- Four wires of a network cable are punched down here, side by side, each onto its own metal blade. The part guides wire and tool, and holds the blades.
- Datum: board top, middle of the block; mm. Wires run across the block.
- Blades: at 2.4 and 6.21 to both sides along the block, turned 45° to the wire, one pair crosswise to the other. Each is 4 wide and 0.5 thick from 2 to 11.5 high. Its slot runs from 4 up to a flared mouth, which starts at 10.2. Below 2 is a neck of 1.2 with barbs 1.5 wide.
- Wires: solid copper 0.4 to 0.64, cores 0.85 to 1.5 over the insulation. They must stay in when the tool leaves.
- Tool: 150 N downward.
- Room: next block 20.5 away along its length; screw heads of 5.6 stand 7.9 to the side.
- Moulds open in one line. 640,000 a year.

All openings run straight up or down, so a two-part mould makes the block. I use flame-retardant polycarbonate, which is tough enough for the tool's blows.

- **Size.** 6 wide, 19 long, 13.5 high. The top stands 2 above the blades, and 1.5 remains to the next block.
- **Wire slots.** 1.5 wide, for the thickest core. Their floor at 8 keeps even that core, with its top at 9.5, below the blade's mouth. It also leaves 4 of the blade's slot free underneath, so the tines can spring.
- **Grip ribs.** At both ends of a slot, ribs about 0.6 thick narrow it to 0.7. They bite the insulation and hold the wire. A flared lead-in guides it down.
- **Pockets.** 4.2 x 1.2 at the foot, which leaves the blade 0.35 on each face to give.
- **Seats.** 1.4 x 0.5 through the floor, where the 1.5 barbs bite. Funnels above them lead the tails in.

The model, in FreeCAD:

```python
"""Terminal block."""

import math

import FreeCAD as App
import Part
from FreeCAD import Vector

DRAFT = 0.5
WAY, BLOCK_L, BLOCK_W, BLOCK_H, BLOCK_FLOOR = 3.81, 19, 6, 13.5, 2
PAIR_GAP = 4.8
WAYS = [(side * (PAIR_GAP / 2 + i * WAY), -45 * side) for side, i in ((-1, 1), (-1, 0), (1, 0), (1, 1))]  # the two pairs stand crosswise
WIRE_SLOT, WIRE_Z, LEAD_IN, POCKET_W = 1.5, 8, 1, 1.2  # for cores of 0.85 to 1.5 over the insulation
GRIP_GAP, GRIP_T = 0.7, 0.6  # thin ribs at both ends of a slot bite the insulation and keep the wire in
BLADE_W = 4
BLADE_T = 0.5
SEAT_W = 1.4
SEAT_FUNNEL = 0.45


def mirrored(half):
    """A whole outline from its right half."""
    return [*half, *[(-x, *rest) for x, *rest in reversed(half)]]


def rectangle(length, width, z):
    """A centred rectangular wire at height z."""
    x, y = length / 2, width / 2
    return Part.makePolygon([Vector(-x, -y, z), Vector(x, -y, z), Vector(x, y, z), Vector(-x, y, z), Vector(-x, -y, z)])


def rounded_rectangle(length, width, radius, z):
    """A centred rectangular wire with rounded corners at height z."""
    x, y = length / 2 - radius, width / 2 - radius
    arcs = [
        Part.makeCircle(radius, Vector(cx, cy, z), Vector(0, 0, 1), start, start + 90)
        for cx, cy, start in ((x, y, 0), (-x, y, 90), (-x, -y, 180), (x, -y, 270))
    ]
    edges = []
    for arc, following in zip(arcs, arcs[1:] + arcs[:1]):
        edges += [arc, Part.makeLine(arc.Vertexes[-1].Point, following.Vertexes[0].Point)]
    return Part.Wire(edges)


def flared(length, width, z, height, angle):
    """A rectangular prism from z up that widens by the angle on every side."""
    growth = 2 * height * math.tan(math.radians(angle))
    return Part.makeLoft([rectangle(length, width, z), rectangle(length + growth, width + growth, z + height)], True, True)


inset = BLOCK_H * math.tan(math.radians(DRAFT))
block = Part.makeLoft(
    [
        rounded_rectangle(BLOCK_W, BLOCK_L, 0.5, 0),
        rounded_rectangle(BLOCK_W - 2 * inset, BLOCK_L - 2 * inset, 0.5 - inset, BLOCK_H),
    ],
    True,
    True,
)

# gaps between the ribs, with a lead-in
outline = mirrored([(GRIP_GAP / 2 - 0.02, WIRE_Z), (GRIP_GAP / 2 + 0.02, BLOCK_H - 2 * LEAD_IN), (GRIP_GAP / 2 + LEAD_IN, BLOCK_H)])
points = [Vector(-BLOCK_W, y, z) for y, z in outline]
gap = Part.Face(Part.makePolygon(points + points[:1])).extrude(Vector(2 * BLOCK_W, 0, 0))
# wire slots
wire_slot = flared(BLOCK_W - 2 * (GRIP_T + 0.1), WIRE_SLOT, WIRE_Z, BLOCK_H, DRAFT)
for y, _ in WAYS:
    block = block.cut(gap.translated(Vector(0, y, 0))).cut(wire_slot.translated(Vector(0, y, 0)))

# pockets, in which the tines can spread
pocket = flared(BLADE_W + 0.2, POCKET_W, BLOCK_FLOOR, BLOCK_H, DRAFT)
# seats in which the blades' barbs bite
seat = Part.makeBox(SEAT_W, BLADE_T, BLOCK_FLOOR, Vector(-SEAT_W / 2, -BLADE_T / 2, 0))
# funnels that lead the tails in
funnel = flared(SEAT_W, BLADE_T, BLOCK_FLOOR - SEAT_FUNNEL, SEAT_FUNNEL, 35)
for tool in (pocket, seat, funnel):
    for y, angle in WAYS:
        block = block.cut(tool.rotated(Vector(0, 0, 0), Vector(0, 0, 1), angle).translated(Vector(0, y, 0)))

result = block.removeSplitter()
Part.show(result)
```
